Two pairs of these plates, each with cylinders of its own, turn the tilting frame of a glass loader. Take the hinge axis as origin, u along the frame's arms and w toward the glass. Each plate is fixed on a 140 mm round journal at the origin. A hydraulic cylinder pushes on a 35 mm pin at u 690, w 190, with up to 35 kN a plate, along a line that passes 246 mm from the hinge when the frame is parked, 2° below flat. As the frame rises the line swings out, to 716 mm at 55°; the control gives each move only the pressure that it needs, and above 60° at most 9 kN a plate. A smaller cylinder pulls on a 25 mm pin at u 345, w 170 with 5.4 kN a plate. A cross tube passes over the plate between u -110 and 40, with its underside at w 140. The works builds 200 plates a year.

All the forces lie in the plate's own plane, so a flat profile suffices: 15 mm S355, cut by laser.

The outline starts low at the hub. At u 40 its top is at w 98, which leaves 42 mm under the cross tube. Behind the tube it climbs to w 215 at u 280, to surround the small pin. It ends in a 100 mm round eye about the large pin.

The weakest section is just outside the journal, where the plate is about 170 mm deep. There 35 kN acts some 220 mm off the section's middle, which gives about 120 MPa with the direct thrust. That is for the parked frame. At 55° the full 35 kN would act some 630 mm off this section and give over 300 MPa, close to the steel's yield of 355, so the plate relies on the control to lower the pressure as the frame rises. The 9 kN allowed above 60° give about 80 MPa.

The hub hole is 140.25 mm, to slip over the journal for welding. The small pin's hole has 0.25 mm of play. The large one is drilled only after welding, in line with its twin, so that the highly loaded pin bears on both plates: 35,000 / (15 x 35) = 67 MPa.

The part in OpenSCAD (millimetres):

```openscad
// Lever.

$fn = 180;

WELD_PLAY = 0.25;
TORQUE_D = 140;
BOSS_R = 88;
LUG_T = 15;
LUG_REACH = 45;
BIG_PIN = 35;
SMALL_PIN = 25;
PIN_PLAY = 0.25;
TILT_EYE = [690, 190];
LIFT_CYLINDER = [40, 25, 50, 260];
BEAM = [40, 120, 3];
BEAM_W = 260;
BEAM_ROOT = -60;
BEAM_UNDER = BEAM_W - BEAM[1] / 2;
CUP_TIE = [100, 60, 5];
CUP_TIE_W = BEAM_UNDER - CUP_TIE[1] / 2;
CUP_TIE_FACE = BEAM_ROOT + CUP_TIE[0];
LIFT_FOOT = CUP_TIE_FACE + LUG_REACH + LIFT_CYLINDER[3];

// Circles given as [diameter, x, y].
module discs(circles) {
    for (c = circles)
        translate([c[1], c[2]])
            circle(d = c[0]);
}

// A shaped plate on z = 0, its corners anticlockwise; holes and round lobes are [diameter, x, y].
module plate(corners, t, holes = [], lobes = []) {
    linear_extrude(height = t)
        difference() {
            union() {
                polygon(corners);
                discs(lobes);
            }
            discs(holes);
        }
}

u = TILT_EYE[0];
w = TILT_EYE[1];
outline = [[46, -74], [u + 25, w - 42], [u, w + 49], [280, 215], [140, 120], [-14, 86]];
holes = [
    [TORQUE_D + WELD_PLAY, 0, 0],
    [BIG_PIN, u, w],
    [SMALL_PIN + PIN_PLAY, LIFT_FOOT, CUP_TIE_W]
];

plate(outline, LUG_T, holes, [[2 * BOSS_R, 0, 0], [100, u, w]]);
```
